- Closes one end of a clamped knee joint on a seated museum figure. A screw pulls this part toward the headed pin opposite, and so squeezes the fork's cheeks on the tongue between them.
- Datum: the outer face of the aluminium fork, on the pin's axis.
- The fork's hole is 20. The pin ends 4 below the face and has an M8 thread for a countersunk screw.
- A dowel, 6 in diameter, enters the same face 24 from the axis and must stay free.
- Clamping force: 10 kN, held for years and reset at installation.
- In plain view at visitors' eye distance, so no loose screw head.
- Yearly need: 12.

All 10 kN passes through this small disc into soft aluminium, so bearing area comes first. A 34 mm head on a 20 mm hole leaves about 590 mm², or 17 MPa. It also ends 4 mm short of the dowel.

I turn it from 304 bar, which keeps its polish and needs no coating that a screw could break. The head is 4 mm thick. Shear round the 20 mm hole is 10,000 / (π × 20 × 4) = 40 MPa.

A 19.96 mm spigot centres it in the fork. It goes in 3 mm, and the pin ends at 4, so 1 mm stays open between them. If they met, the screw would clamp pin to cap and the cheeks would stay loose.

The M8 countersink is 4.5 mm deep in 7 mm of metal, so the screw lies flush. The outer edge has a 1 mm chamfer.

The part in CadQuery (millimetres):

```python
"""Knee cap. Z runs outward along the pin's axis from the middle of the 62 mm wide fork, so the fork's outer face, the datum, lies at z = 31."""

import cadquery as cq

CLEAR = {2: 2.4, 3: 3.4, 4: 4.5, 5: 5.5, 6: 6.6, 8: 9, 10: 11}
LEAD = 0.5  # lead-in chamfers
KNEE_JOINT = dict(collar=90, eye=32, blade=34, gap=34.1, wide=62, neck=50, long=38)
HEAD_THICK = 4
KNEE_PIN = 20
KNEE_HEAD = 34

out, r = KNEE_JOINT["wide"] / 2, KNEE_PIN / 2 - 0.02

result = (
    cq.Workplane("XY", origin=(0, 0, out))
    .circle(KNEE_HEAD / 2)
    .extrude(HEAD_THICK)
    .faces(">Z")
    .edges()
    .chamfer(1)
    .faces("<Z")
    .workplane()
    .circle(r)
    .extrude(3)
    .faces("<Z")
    .edges()
    .chamfer(LEAD)
    # Clearance hole for an ISO 10642 screw
    .faces(">Z")
    .workplane()
    .cskHole(CLEAR[8], 2 * 1.12 * 8, 90)
)
```
